Between the control cable of an arm prosthesis and its shoulder harness sits a link that a technician must be able to open with one screwdriver. The cable is 1.6 mm thick and ends in a 4 mm ball; the harness ends in a D-ring of 3 mm wire, square to the cable, whose near side should lie about 10 mm beyond the ball's centre. The link carries 120 N in daily use, lies under clothing against sweat, and 30 are built a year.

Both ends must open, but with one screw. The link is therefore an open-topped bar, milled from aluminium 6061-T6 and anodised black against sweat.

The cable lies in a 1.9 mm groove, its ball in a 4.4 mm pocket, and the ring in a 3.6 mm cross slot 9.9 mm further on. An M4 screw is tapped in between. Its 8 mm head overlaps pocket and slot by about 1 mm each, so it keeps both ball and ring in. Medium-strength threadlocker keeps the screw from working loose, and still lets a screwdriver undo it.

The ring's slot is the weak section, with a back 3.15 mm thick and 6 mm wide. The ring pulls 3.2 mm above its middle, so 120 N gives about 38 MPa in bending and 6 MPa in tension, far below the alloy's yield. A shallow slot for the ring keeps that back thick.

The bar is 6.5 mm thick and 55 mm long, and tapers to 5 mm at the cable's end.

The part in CadQuery (millimetres):

```python
"""Hanger. Joins cable and D-ring. One screw head shuts both the ball's pocket and the ring's slot. X is the cable's line, from the bar's thin end at 0 through the ball's centre at 40.1; pocket and slot open toward +Z."""

import cadquery as cq

CABLE_D = 1.6
BALL_D = 4
D_WIRE = 3
HANGER_L = 55
HANGER_T = 6.5
HANGER_TAIL = 5
HANGER_W = 10
HANGER_HOOK_W = 6
RING_UP = 1.5  # the ring's wire lies so far above the bar's middle, which leaves the hook a thick back
HANGER_SLOT_X, HANGER_SLOT_W, HANGER_SCREW_X, HANGER_BALL_X, HANGER_POCKET, HANGER_GROOVE = 50, 3.6, 45.3, 40.1, 4.4, 1.9
HANGER_FLOORS = RING_UP - D_WIRE / 2 - 0.1, -CABLE_D / 2 - 0.1, -BALL_D / 2  # of slot, groove and pocket
HANGER_SCREW_D = 4


def hanger_outline():
    return [(0, -HANGER_TAIL / 2), (HANGER_BALL_X, -HANGER_W / 2), (HANGER_SCREW_X, -HANGER_W / 2), (HANGER_SLOT_X, -HANGER_HOOK_W / 2), (HANGER_L, -HANGER_HOOK_W / 2)]


slot, groove, pocket = HANGER_FLOORS
hanger = (
    cq.Workplane("XY")
    .polyline(hanger_outline() + [(x, -y) for x, y in hanger_outline()[::-1]])
    .close()
    .extrude(HANGER_T / 2, both=True)
)
hanger = hanger.cut(
    cq.Workplane("XY", origin=(HANGER_SLOT_X, 0, slot))
    .box(HANGER_SLOT_W, 2 * HANGER_W, HANGER_T, centered=(True, True, False))
)
hanger = hanger.cut(
    cq.Workplane("XY", origin=(HANGER_BALL_X - HANGER_L, 0, groove))
    .box(HANGER_L, HANGER_GROOVE, HANGER_T, centered=(False, True, False))
)
hanger = hanger.cut(
    cq.Workplane("XY", origin=(HANGER_BALL_X, 0, pocket))
    .circle(HANGER_POCKET / 2)
    .extrude(HANGER_T)
)
hanger = hanger.cut(
    cq.Workplane("XY", origin=(HANGER_SCREW_X, 0, 0))
    .circle(HANGER_SCREW_D / 2)
    .extrude(HANGER_T, both=True)
)

result = hanger
```
